Near the tip of a soft finger, this 5.5 mm cell both bends, by up to 19° a joint at 200 kPa, and feels touch on its pad. Measured from its centre and the core's underside, it meets its neighbours at x ±2.75 on a section 13 mm wide from z −2.2 to 10.6, joined below z 3.6 with a shared 1 mm gap above that only the back strip bridges, and one 1.3 mm air feed runs through at y +1.2, z 1.4. Gel traces 0.5 mm square enter and leave in the pad at y ±3.4 (the touch sensor here) and y ±5.1 (passing on), z −1.1, and at y ±1.75, z 11.4, in a back strip 5.5 mm wide from z 10.6 to 12.2. The strip lies half a cell further on: it runs unbroken over the front gap and meets its neighbours, traces and all, at x 0 and 5.5; 90 cells are needed a year.

Touch has to register here more than along the base of the finger, so this cell needs more sensor length under its pad. On each side the inner trace makes four crossings between y 3.4 and 0.8, at 1.375 mm steps. Its length grows from 5.5 to 5.5 + 4 × 2.6 = 15.9 mm. The passing trace runs straight, with 1.2 mm of rubber between the two.

All of it lies in the middle of the 2.2 mm pad, with 0.85 mm of soft silicone below to pass on the pressure and protect the gel.

Above, a chamber 1.5 × 10.5 × 5.9 mm in the firmer core does the bending, behind 1.5 mm walls that swell into the gaps. Its throat opens to the single feed.

The cell is cast in one mould with the whole finger, back down, from three silicones poured wet on wet. The gel is written into the wet back strip and pad, and the ink that formed chamber, feed and gaps is rinsed out after the cure.

The part in build123d (millimetres):

```python
"""Finger tip cell. A chamber on the tip feed, over the short contact sensor's meander."""

from itertools import pairwise
from build123d import *

WIDTH = 13
PAD_T, CORE_T, SKIN_T, SKIN_W = 2.2, 10.6, 1.6, 5.5
CORE_EDGE, SKIN_EDGE, PAD_EDGE = 0.8, 0.5, 0.6
PITCH = 5.5
CHAMBER_T, CHAMBER_W, CHAMBER_Z0, CHAMBER_Z1, CHAMBER_R = 1.5, 10.5, 3.4, 9.3, 0.8
SLOT_W, SLOT_Z = 1, 3.6
FEED_D, FEED_Y, FEED_Z = 1.3, 1.2, 1.4  # base feed at -y, tip feed at +y
CROSSING_X = 0.4
REAR, FRONT = -PITCH / 2, PITCH / 2
TRACE = 0.5  # side of a gel trace
CURVE_Y = {"short": 0.6, "long": 1.75}
TOUCH_Y = {"short": 3.4, "long": 5.1}
CURVE_TERMINAL_Y, CURVE_TERMINAL_Z = {"short": 8.4, "long": 10.1}, 8
RISER_X, LONG_CROSS_Z, TOUCH_TERMINAL_Z = -1.5, 9.4, 1.6
MEANDER_Y, FINE_Y, FINE_STEP, FINE_X0, FINE_WAVES, WIDE_WAVES = 0.8, 4.1, 1.05, 0.4, 5, 2
CURVE_TURN_X, TOUCH_TURN_X = {"short": 1.5, "long": 3}, -1.2
SKIN_Z, PAD_Z = CORE_T + SKIN_T / 2, -PAD_T / 2
FEEDS = {"base": -FEED_Y, "tip": FEED_Y}
LOW = (Align.CENTER, Align.CENTER, Align.MIN)
STANDING = (Align.CENTER, Align.MIN)


def body_section():
    """Core and pad."""
    with BuildSketch() as s:
        with Locations((0, -PAD_T)):
            Rectangle(WIDTH, PAD_T + CORE_T, align=STANDING)
        fillet(s.vertices().group_by(Axis.Y)[-1], CORE_EDGE)
        fillet(s.vertices().group_by(Axis.Y)[0], PAD_EDGE)
    return s.sketch


def skin_section():
    with BuildSketch() as s:
        with Locations((0, CORE_T)):
            Rectangle(SKIN_W, SKIN_T, align=STANDING)
        fillet(s.vertices().group_by(Axis.Y)[-1], SKIN_EDGE)
    return s.sketch


def chamber_section(feed):
    """A chamber with the throat that opens it to one of the two feeds."""
    with BuildSketch() as s:
        with Locations((0, (CHAMBER_Z0 + CHAMBER_Z1) / 2)):
            RectangleRounded(CHAMBER_W, CHAMBER_Z1 - CHAMBER_Z0, CHAMBER_R)
        with Locations((feed, FEED_Z)):
            Rectangle(FEED_D, CHAMBER_Z0, align=STANDING)
    return s.sketch


def slot_section():
    """The slot between two chambers, up to the skin."""
    with BuildSketch() as s:
        with Locations((0, SLOT_Z + SLOT_W / 2)):
            Circle(SLOT_W / 2)
            Rectangle(SLOT_W, CORE_T - SLOT_Z - SLOT_W / 2, align=STANDING)
    return s.sketch


def square_wave(x0, step, levels):
    """Crossings one step apart, from each level to the next."""
    return [(x0 + k * step, y) for k, pair in enumerate(pairwise(levels)) for y in pair]


def in_skin(reach, turns=False):
    y, x = CURVE_Y[reach], CURVE_TURN_X[reach] if turns else PITCH
    return [(0, y, SKIN_Z), (x, y, SKIN_Z), *([(x, 0, SKIN_Z)] if turns else [])]


def in_pad(reach, corners=(), turns=False):
    y = TOUCH_Y[reach]
    return [(u, v, PAD_Z) for u, v in [(REAR, y), *corners, *([] if turns else [(FRONT, y)])]]


def from_terminal(riser, x):
    """Across the root through the corners (y, z), then along the finger to x."""
    return [*((RISER_X, y, z) for y, z in riser), (x, *riser[-1])]


def up_to_skin(reach):
    """It rises at the shoulder, clear of the skin's round end."""
    return [*from_terminal(CURVE_RISERS[reach], 0), *((x, CURVE_Y[reach], SKIN_Z) for x in (0, 2 * PITCH))]


WIDE_STEP = PITCH / WIDE_WAVES / 2
WIDE_MEANDER = square_wave(REAR + WIDE_STEP / 2, WIDE_STEP, [TOUCH_Y["short"], *[MEANDER_Y, TOUCH_Y["short"]] * WIDE_WAVES])
FINE_MEANDER = square_wave(FINE_X0, FINE_STEP, [TOUCH_Y["long"], *[MEANDER_Y, FINE_Y] * FINE_WAVES, 0])
CURVE_RISERS = {
    "short": [(CURVE_TERMINAL_Y["short"], CURVE_TERMINAL_Z), (CURVE_Y["short"], CURVE_TERMINAL_Z)],
    "long": [(CURVE_TERMINAL_Y["long"], CURVE_TERMINAL_Z), (CURVE_TERMINAL_Y["long"], LONG_CROSS_Z), (CURVE_Y["long"], LONG_CROSS_Z)]}
TRACES = {
    "root": {("curvature", k): up_to_skin(k) for k in CURVE_Y}
    | {("contact", k): from_terminal([(y, TOUCH_TERMINAL_Z), (y, PAD_Z)], PITCH + FRONT) for k, y in TOUCH_Y.items()},
    "base cell": {("curvature", k): in_skin(k) for k in CURVE_Y} | {("contact", k): in_pad(k) for k in TOUCH_Y},
    "last base cell": {("curvature", k): in_skin(k, turns=k == "short") for k in CURVE_Y} | {("contact", k): in_pad(k) for k in TOUCH_Y},
    "tip cell": {("curvature", "long"): in_skin("long"), ("contact", "short"): in_pad("short", WIDE_MEANDER), ("contact", "long"): in_pad("long")},
    "end": {("curvature", "long"): in_skin("long", turns=True), ("contact", "long"): in_pad("long", FINE_MEANDER, turns=True),
            ("contact", "short"): in_pad("short", [(TOUCH_TURN_X, TOUCH_Y["short"]), (TOUCH_TURN_X, 0)], turns=True)}}
AIRWAYS = {
    "root": (PITCH, "base", {k: (CROSSING_X, PITCH + FRONT) for k in FEEDS}, [PITCH + FRONT]),
    "base cell": (0, "base", {k: (REAR, FRONT) for k in FEEDS}, [REAR, FRONT]),
    "last base cell": (0, "base", {"base": (REAR, 0), "tip": (REAR, FRONT)}, [REAR, FRONT]),
    "tip cell": (0, "tip", {"tip": (REAR, FRONT)}, [REAR, FRONT]),
    "end": (0, "tip", {"tip": (REAR, 0)}, [REAR])}


def ducts(paths, width):
    """Square ducts along paths, and their mirror images."""
    with BuildPart() as p:
        for path in paths:
            for a, b in pairwise(map(Vector, path)):
                with Locations((a + b) / 2):
                    Box(*(abs(run) + width for run in b - a))
        mirror(about=Plane.XZ)
    return p.part


def hollows(kind):
    """What the two inks keep free in a link: chamber, feeds, slots and gel traces."""
    chamber_x, network, feeds, slots = AIRWAYS[kind]
    with BuildPart() as p:
        extrude(Plane.YZ.offset(chamber_x) * chamber_section(FEEDS[network]), CHAMBER_T / 2, both=True)
        for name, (start, end) in feeds.items():
            with Locations(Plane.YZ.offset(start)), Locations((FEEDS[name], FEED_Z)):
                Cylinder(FEED_D / 2, end - start, align=LOW)
        for x in slots:
            extrude(Pos(x, 0, 0) * (Plane.XZ * slot_section()), WIDTH, both=True)
        add(ducts(TRACES[kind].values(), TRACE))
    return p.part


hollow = True
kind = "tip cell"
hollow = hollow

with BuildPart() as p:
    extrude(Plane.YZ.offset(REAR) * body_section(), PITCH)
    extrude(Plane.YZ * skin_section(), PITCH)
    if hollow:
        add(hollows(kind), mode=Mode.SUBTRACT)

result = p.part
```
